- Stops fluid splashing from a tank into the vent of its rubber cap, while air still passes.
- Datum: the cap's centre line.
- It snaps into a groove in the cap, 19.4 mm across and 1.2 mm wide, through an 18 mm opening.
- The cap's vent hole above it is 1.5 mm across, centred 7.3 mm from the datum. The disc may sit at any angle.
- Splashes must drain back to the tank.
- Load: splashes only.
- DOT 4 glycol fluid, -40 to 120 °C.
- 20,000 a year, at the lowest cost.

A flat polypropylene disc is enough: it withstands the fluid and comes finished from an injection mould. At 19.4 mm across and 1.2 mm thick it fills the groove, and the rubber edge overlaps it by 0.7 mm all round.

Three 1.5 mm holes sit on a 7 mm circle. Together they open 5.3 mm², three times the vent's 1.8 mm², so the disc doesn't throttle the air. Splashes drain through the same holes.

The holes reach 4.25 mm from the centre, and the vent starts at 6.55 mm. At any angle, 2.3 mm of solid disc lies between them, so fluid thrown straight up can't hit the vent. The centre stays free for the mould's gate, away from the gripped edge.

The part in FreeCAD (millimetres):

```python
"""Baffle."""

import FreeCAD as App
import Part
from FreeCAD import Vector
import math

BAFFLE_D = 19.4
BAFFLE_T = 1.2
BAFFLE_HOLE = 1.5
BAFFLE_CIRCLE = 7

baffle = Part.makeCylinder(BAFFLE_D / 2, BAFFLE_T)
for angle in (60, 180, 300):
    a = math.radians(angle)
    x = BAFFLE_CIRCLE / 2 * math.cos(a)
    y = BAFFLE_CIRCLE / 2 * math.sin(a)
    hole = Part.makeCylinder(BAFFLE_HOLE / 2, BAFFLE_T + 2, Vector(x, y, -1))
    baffle = baffle.cut(hole)

result = baffle
Part.show(result)
```
